Where two rods cross in a rover's rolling cage, something has to meet the ground in their place. It is also the outer half of the clamp that holds them, and users must be able to replace it when it is worn.

Take the crossing's mid-plane as datum, outward positive. The outer rod is 4 mm thick with its centre at 2.75. A 1.5 mm shim lies centred on the mid-plane. Two blunt thread-forming screws, 2.2 × 14, come from inside; their heads seat at −8. They stand 9.2 mm apart, on a line square to the outer rod, and must not reach the ground side.

In a 100 mm drop a single crossing may take 120 N on stone. Otherwise it rolls over sand and gravel at up to 300 rpm. One rover has 39 crossings, so we need 390 a year, all the same.

PA12 wears well on sand and takes thread-forming screws directly, so no inserts are needed. Powder printing makes 390 a year in nested batches without a mould.

The shoe is 40 mm long and follows the outer rod in a 4.2 mm channel, whose roof rests on the rod. It stops 0.5 mm short of the shim, so tightening the screws clamps the rod.

Over the 10 mm waist it is 14 mm wide and reaches 8 mm out. That leaves 3.25 mm of nylon to wear before the rod is bare. Toward the ends it tapers to 7 mm wide and a reach of 6, with its ground edges rounded by 2 mm.

The screws reach 6 mm outward, which gives them 4.75 mm of thread. Their 1.7 mm pilots end at 6.5, so 1.5 mm of tread covers them. That is the wear at which the shoe is changed.

The part in FreeCAD (millimetres):

```python
"""Clip shoe."""

import math

import FreeCAD as App
import Part
from FreeCAD import Vector

ARC_D = 4
CLIP_L, CLIP_W, CLIP_H, CLIP_WAIST, CLIP_TIP = 40, 14, 8, 10, (7, 6)  # the shoe is widest and highest along its waist
CLIP_BORE = 4.2
CLIP_GAP = 0.5
CLIP_HOLES = 9.2
SHIM_T = 1.5
LAYER = (ARC_D + SHIM_T) / 2  # at a clip each arc lies this far from the cage's mean surface
PILOT_D = 1.7
CLIP_SCREW_L = 14
TIP_ROOM = 0.5


def circle_of(diameter, count, start=0):
    angles = [math.radians(start + k * 360 / count) for k in range(count)]
    return [Vector(diameter / 2 * math.cos(a), diameter / 2 * math.sin(a), 0) for a in angles]


CLIP_SCREWS = circle_of(CLIP_HOLES, 2, 90)


def clip_section(x, width, top, corner):
    """Upright section at x, standing on z = 0, with its two upper corners rounded."""
    w = width / 2
    low = top - corner
    inner = w - corner
    d = corner * math.sqrt(0.5)
    right = Part.Arc(Vector(x, w, low), Vector(x, inner + d, low + d), Vector(x, inner, top))
    left = Part.Arc(Vector(x, -inner, top), Vector(x, -inner - d, low + d), Vector(x, -w, low))
    return Part.Wire([
        Part.makeLine(Vector(x, -w, 0), Vector(x, w, 0)),
        Part.makeLine(Vector(x, w, 0), Vector(x, w, low)),
        right.toShape(),
        Part.makeLine(Vector(x, inner, top), Vector(x, -inner, top)),
        left.toShape(),
        Part.makeLine(Vector(x, -w, low), Vector(x, -w, 0)),
    ])


def clip_half(length, corner):
    """Tapered toward both ends, with a channel underneath whose roof lies on an arc along x."""
    foot = SHIM_T / 2 + CLIP_GAP
    sections = []
    for x, (width, top) in ((-length / 2, CLIP_TIP), (-CLIP_WAIST / 2, (CLIP_W, CLIP_H)), (CLIP_WAIST / 2, (CLIP_W, CLIP_H)), (length / 2, CLIP_TIP)):
        sections.append(clip_section(x, width, top, corner))
    body = Part.makeLoft(sections, True, True)

    # trim the underside flat at the foot
    body = body.cut(Part.makeBox(2 * length, 2 * length, 2 * foot, Vector(-length, -length, -foot)))

    r = CLIP_BORE / 2
    roof = LAYER + ARC_D / 2
    a, b = Vector(-length, -r, 0), Vector(-length, -r, roof - r)
    c, d = Vector(-length, r, roof - r), Vector(-length, r, 0)
    profile = Part.Wire([
        Part.makeLine(a, b),
        Part.Arc(b, Vector(-length, 0, roof), c).toShape(),
        Part.makeLine(c, d),
        Part.makeLine(d, a),
    ])
    channel = Part.Face(profile).extrude(Vector(2 * length, 0, 0))
    return body.cut(channel)


half = clip_half(CLIP_L, 2)
shoe = half
for p in CLIP_SCREWS:
    shoe = shoe.cut(Part.makeCylinder(PILOT_D / 2, CLIP_SCREW_L - CLIP_H + TIP_ROOM, p))

result = shoe
Part.show(result)
```
